One shaft type drives both of a loader's conveyors. Datum: conveyor's middle; positions along the axis.

- Bearings: two flange units, bore 20 mm, inserts from 109 to 140 mm on each side.
- Chain conveyor: two sprockets, bore 20, with 6 mm keys centred at ±47.
- Belt conveyor: a drum, bore 20, driven by set screws at ±47 that need a recess in the shaft.
- Drive: a keyed sprocket, bore 20, toothed at 148, its hub ending at 170, key centred at 160.
- Torque: 3.5 N·m, limited by a slip hub. Chain pull at the drive sprocket: 153 N.
- Room: from -155 to 190.
- Wet with coolant; wheels must slide on by hand.
- Two per machine, 240 a year.

All bores are 20 mm, so the shaft is one plain diameter, ground to h6. Wheels and bearings then slide on from either end and are fixed by their own screws.

It runs from -140 mm, where the bearing ends, to 174 mm, just past the sprocket's hub: 314 mm in all. Both ends have 1 mm chamfers to start the bearings.

Three keyways of 6 x 20 mm, 3.5 mm deep, lie in one line, so they are milled in one clamping. The pair at ±47 mm serves both conveyors: keys for the sprockets, or recesses for the drum's set screws. One part number covers both.

Strength is no issue. The torque gives 3,500/1,571 = 2.2 MPa in the full section. A key carries 350 N on about 14 x 2.5 mm, or 10 MPa. C45 is chosen because it grinds well and its keyways resist wear under the reversing load of starts and stops.

The model, in FreeCAD:

```python
"""Drive shaft."""

import FreeCAD as App
import Part
from FreeCAD import Vector

AXLE_D = 20
AXLE_CHAMFER = 1
FEED_OFF = 35
AXLE_HALF, DRIVE_END, KEY_OFF, KEY_W, KEY_L, KEYWAY_DEEP, DRIVE_PLANE = 140, 174, 47, 6, 20, 3.5, 148


def slot(z):
    x = AXLE_D / 2 - KEYWAY_DEEP
    r = KEY_W / 2
    h = KEY_L / 2 - r
    a, b = Vector(x, -r, z - h), Vector(x, r, z - h)
    c, d = Vector(x, r, z + h), Vector(x, -r, z + h)
    outline = Part.Wire([
        Part.Arc(a, Vector(x, 0, z - KEY_L / 2), b).toShape(),
        Part.LineSegment(b, c).toShape(),
        Part.Arc(c, Vector(x, 0, z + KEY_L / 2), d).toShape(),
        Part.LineSegment(d, a).toShape(),
    ])
    return Part.Face(outline).extrude(Vector(AXLE_D / 2, 0, 0))


def axle(end, keyways):
    body = Part.makeCylinder(AXLE_D / 2, AXLE_HALF + end, Vector(0, 0, -AXLE_HALF))  # ground to h6
    rims = [e for e in body.Edges if isinstance(e.Curve, Part.Circle)]
    body = body.makeChamfer(AXLE_CHAMFER, rims)
    return body.cut([slot(z) for z in keyways])  # DIN 6885


DRIVE_KEY = DRIVE_PLANE + KEY_OFF - FEED_OFF

shaft = axle(DRIVE_END, (-KEY_OFF, KEY_OFF, DRIVE_KEY))

result = shaft
Part.show(result)
```
